Datum: pivot axis at mid-thickness; x toward the tips, y toward this half's handle.

- Job: one of two crossing levers of needle nose pliers, with a jaw, a handle and the housing for the other half's tongue.
- Tongue: 2.97 mm thick, between shoulders of 8.8 mm radius about the pivot. Beyond them the other half is solid and 7.2 mm thick.
- Stop: at 25° open, the tongue's flat heel must land at x = -7.8.
- Opposing jaw: meets this one at y = 0 and ends at x = 32, where it is 1.2 mm deep and 2 mm thick.
- Pin: fixed here, 2.5 mm diameter, with flush 3.5 mm countersunk ends.
- Load: 150 N on the handle 58 mm behind the pivot; 272 N at the tip.
- The shut joint passes a 14 x 8 mm opening; the tool is at most 145 mm long.
- Soft work must not be marked. A moulded sleeve covers the handle.
- 20,000 a year.

The tongue must be held on both faces, yet the other half is too thick to slide through a slot that fits it. I therefore cut a plain 3 mm slot, to be opened red hot, passed over the other jaw and pressed shut. Two 2.1 mm cheeks make the head 7.2 mm thick.

The slot runs from x = -7.8, where it stops the heel, to 8.8. It is milled from the side and broached, with R0.5 corners against cracks. The cheeks end at 8.55 mm radius, 0.25 mm short of the shoulders, so only the jaws meet.

The blank is forged 42CrMo4, since the bowed handle would waste most of a plate. Hardened to about 45 HRC, it yields near 1300 MPa. The neck is 4.7 mm deep with a modulus of 17.3 mm³: 150 x 43 / 17.3 = 370 MPa.

The jaw tapers to match its partner. Its smooth face is relieved by 0.2°, so the tips touch first.

CAD program (CadQuery, mm):

```python
"""Box half."""

from math import atan2, copysign, cos, radians, sin, sqrt
import cadquery as cq

HEAD_W, HEAD_T, BEVEL = 12.4, 7.2, 0.9
SEAM_R, SEAM_GAP = 8.8, 0.25
SEAM_CORNER = 1.1  # rounded for the cutter
TIP_X, TIP_W, TIP_T, TIP_R = 32, 1.2, 2, 0.4
SIDE_FLAT_END, TOP_FLAT_END = 11.5, 14
JAW_FULLNESS = 2.5  # 2 is a half ellipse
JAW_RELIEF = 0.2  # degrees, so that the smooth gripping faces meet at the tips first
SLOT_REAR = 7.8
SLOT_H = 3
SLOT_FRONT = 8.8
SLOT_CORNER = 0.5
ROOT_RELIEF = 0.8  # of the slot's rear end, clear of the fillet where the other half's tongue runs into its neck
PIN_HOLE, PIN_HEAD = 2.5, 3.5  # countersunk pin, swaged tight in both cheeks and ground flush
NECK_ANGLE, NECK_L, NECK_W = 12, 12.5, 4.7
CROWN_R, SCOOP_R, SCOOP_AT = 4, 3.5, 6.2
BOW = [(63, -15), (140, 7.5), (56, 46)]  # arcs of the centre line: radius, angle
CORE_OUT = 2.1  # of the centre line from the neck's inner face
HANDLE = [(-6, 5.1, 7.8), (12, 4.1, 8.1), (42, 4, 8.1), (85, 3, 6.6)]
EDGE_SHARE, INNER_SHARE = 0.26, 0.08  # of the width: radius of the edges, and camber of the inner face
END_L, END_FULLNESS = 3, 1.5
SECTION_STEP = 3
SIDE, TOP = HEAD_W / 2, HEAD_T / 2
SLOT_L, SLOT_X = SLOT_FRONT + SLOT_REAR, (SLOT_FRONT - SLOT_REAR) / 2
NECK = cq.Location((-SEAM_R, SEAM_GAP, 0), (0, 0, 1), -NECK_ANGLE)  # inner face on y = 0, running toward -x
JAW = cq.Location((TIP_X, 0, 0), (0, 0, 1), JAW_RELIEF)  # gripping face on y = 0, running toward -x
HANDLE_L = sum(radius * radians(abs(angle)) for radius, angle in BOW)


def on_neck(back, out):
    """The plane across the neck, so far back from the seam and out from the inner face."""
    return cq.Plane(NECK * cq.Location(cq.Plane.named("YZ", (-back, out, 0))))


def neck_point(back, out):
    return on_neck(back, out).origin.toTuple()[:2]


def on_jaw(x):
    """A point on the gripping face."""
    return (JAW * cq.Location((x - TIP_X, 0, 0))).toTuple()[0][:2]


def superellipse(angle, fullness):
    return [copysign(abs(v) ** (2 / fullness), v) for v in (cos(radians(angle)), sin(radians(angle)))]


def jaw_back(x, angle):
    """A point on the tapering back of the jaws, at an angle round them from +y."""
    y = TIP_W + (SIDE - TIP_W) * (TIP_X - x) / (TIP_X - SIDE_FLAT_END)
    z = TIP_T / 2 + (TOP - TIP_T / 2) * (TIP_X - x) / (TIP_X - TOP_FLAT_END)
    across, up = superellipse(angle, JAW_FULLNESS)
    return cq.Vector(x, y * across, z * up)


def neck_section():
    """The end of the neck."""
    flat = NECK_W - CROWN_R + sqrt(CROWN_R ** 2 - TOP ** 2)
    return (
        cq.Workplane(on_neck(NECK_L, 0))
        .moveTo(0, TOP)
        .lineTo(flat, TOP)
        .threePointArc((NECK_W, 0), (flat, -TOP))
        .lineTo(0, -TOP)
        .close()
        .val()
    )


def oval(plane, w, t):
    """A handle section: nearly flat inside, crowned toward the palm."""
    r, inner = EDGE_SHARE * w, INNER_SHARE * w
    x, y = r + inner - w / 2, t / 2 - r
    (ax, ay), (bx, by) = (
        (x + side * r * cos(2 * atan2(camber, y)), y + r * sin(2 * atan2(camber, y)))
        for side, camber in ((-1, inner), (1, w - 2 * r - inner))
    )
    return (
        cq.Workplane(plane)
        .moveTo(ax, ay)
        .threePointArc((x, t / 2), (bx, by))
        .threePointArc((w / 2, 0), (bx, -by))
        .threePointArc((x, -t / 2), (ax, -ay))
        .lineTo(-w / 2, 0)  # the steel has forging draft to each side of the parting
        .close()
        .val()
    )


def handle_sections():
    """Sections of the steel handle behind the neck."""
    bow = cq.Workplane().moveTo(*neck_point(0, CORE_OUT)).lineTo(*neck_point(NECK_L, CORE_OUT))
    heading = 180 - NECK_ANGLE
    for radius, angle in BOW:
        chord = 2 * radius * sin(radians(abs(angle) / 2))
        direction = radians(heading + angle / 2)
        bow = bow.tangentArcPoint((chord * cos(direction), chord * sin(direction)))
        heading += angle
    line = bow.polarLine(END_L, heading).wire().val()

    shoulder = HANDLE_L - END_L
    places = [(s, 1) for s in (*range(SECTION_STEP, int(shoulder) - 1, SECTION_STEP), shoulder - 1)]
    for angle in range(0, 90, 12):
        size, along = superellipse(angle, END_FULLNESS)
        places.append((shoulder + END_L * along, size))
    sections = []
    for s, size in places:
        a, b = next(rows for rows in zip(HANDLE, HANDLE[1:]) if s < rows[1][0])
        blend = sin(radians(90) * (s - a[0]) / (b[0] - a[0])) ** 2
        w, t = (size * (p + (q - p) * blend) for p, q in zip(a[1:], b[1:]))
        share = (NECK_L + s) / line.Length()
        tangent = line.tangentAt(share)
        plane = cq.Plane(line.positionAt(share), (tangent.y, -tangent.x, 0), tangent * -1)
        sections.append(oval(plane, w, t))
    return sections


def box_outline():
    """Jaw and neck joined to a hub, with rounded inside corners."""
    base = (0, 0, -TOP)
    r = SEAM_R - SEAM_GAP
    x = sqrt(r ** 2 - SIDE ** 2)
    hub = (
        cq.Workplane("XY", origin=base)
        .moveTo(-x, -SIDE)
        .lineTo(x, -SIDE)
        .threePointArc((r, 0), (x, SIDE))
        .lineTo(-x, SIDE)
        .threePointArc((-r, 0), (-x, -SIDE))
        .close()
        .extrude(HEAD_T)
    )
    jaw = (
        cq.Workplane("XY", origin=base)
        .polyline([on_jaw(0), (0, -SIDE), (TIP_X + 1, -SIDE), on_jaw(TIP_X + 1)])
        .close()
        .extrude(HEAD_T)
    )
    neck = (
        cq.Workplane("XY", origin=base)
        .polyline([
            (0, 0), (0, SIDE), (neck_point(SCOOP_AT, NECK_W + SCOOP_R)[0], SIDE),
            neck_point(NECK_L, NECK_W + 1), neck_point(NECK_L, 0), neck_point(-SEAM_R / 2, 0),
        ])
        .close()
        .extrude(HEAD_T)
    )
    return (
        hub.union(jaw)
        .union(neck)
        .edges("|Z")
        .edges(cq.selectors.BoxSelector((-SEAM_R, -SIDE / 2, -TOP), (SEAM_R, SIDE / 2, TOP)))
        .fillet(SEAM_CORNER)
    )


def lever(plan):
    """A half before its joint is cut: jaw, hub, neck and handle."""
    ends = [
        cq.Wire.assembleEdges(
            [cq.Edge.makeSpline([jaw_back(x, angle) for angle in range(0, 360, 10)], periodic=True)]
        )
        for x in (-TIP_X, TIP_X)
    ]
    nose = cq.Workplane(obj=cq.Solid.makeLoft(ends)).edges(">X").fillet(TIP_R)
    half = plan.edges("|X").chamfer(BEVEL).intersect(nose)

    # the neck's crown runs out into the head in a scoop
    y = (TOP + CROWN_R) / 2
    x = sqrt(CROWN_R ** 2 - y ** 2) - SCOOP_R - CROWN_R
    crown = (
        cq.Workplane(on_neck(SCOOP_AT, NECK_W + SCOOP_R))
        .moveTo(0, y)
        .lineTo(x, y)
        .threePointArc((-SCOOP_R, 0), (x, -y))
        .lineTo(0, -y)
        .close()
    )
    half = half.cut(crown.extrude(-NECK_L))
    half = half.cut(crown.toPending().revolve(120, (0, 0), (0, 1)))

    handle = cq.Solid.makeLoft([neck_section(), *handle_sections()])
    return half.union(cq.Workplane(obj=handle))


def make_box_half():
    half = lever(box_outline())
    # the slot, and its run-outs along the gripping face and the neck
    slot = (
        cq.Workplane()
        .box(SLOT_L, 2 * HEAD_W, SLOT_H)
        .edges("|Y")
        .fillet(SLOT_CORNER)
        .translate((SLOT_X, 0, 0))
    )
    jaw_run_out = cq.Workplane(cq.Plane(JAW)).center(-TIP_X / 2, SIDE / 2).box(TIP_X, SIDE, SLOT_H)
    neck_run_out = cq.Workplane().center(-SEAM_R, ROOT_RELIEF - SIDE / 2).box(SEAM_R, SIDE, SLOT_H)
    half = half.cut(slot).cut(jaw_run_out).cut(neck_run_out)
    for side in (1, -1):
        cheek = cq.Workplane(cq.Plane((0, 0, side * TOP), (1, 0, 0), (0, 0, side)))
        half = half.copyWorkplane(cheek).cskHole(PIN_HOLE, PIN_HEAD, 90, TOP)
    return half


result = make_box_half()
```
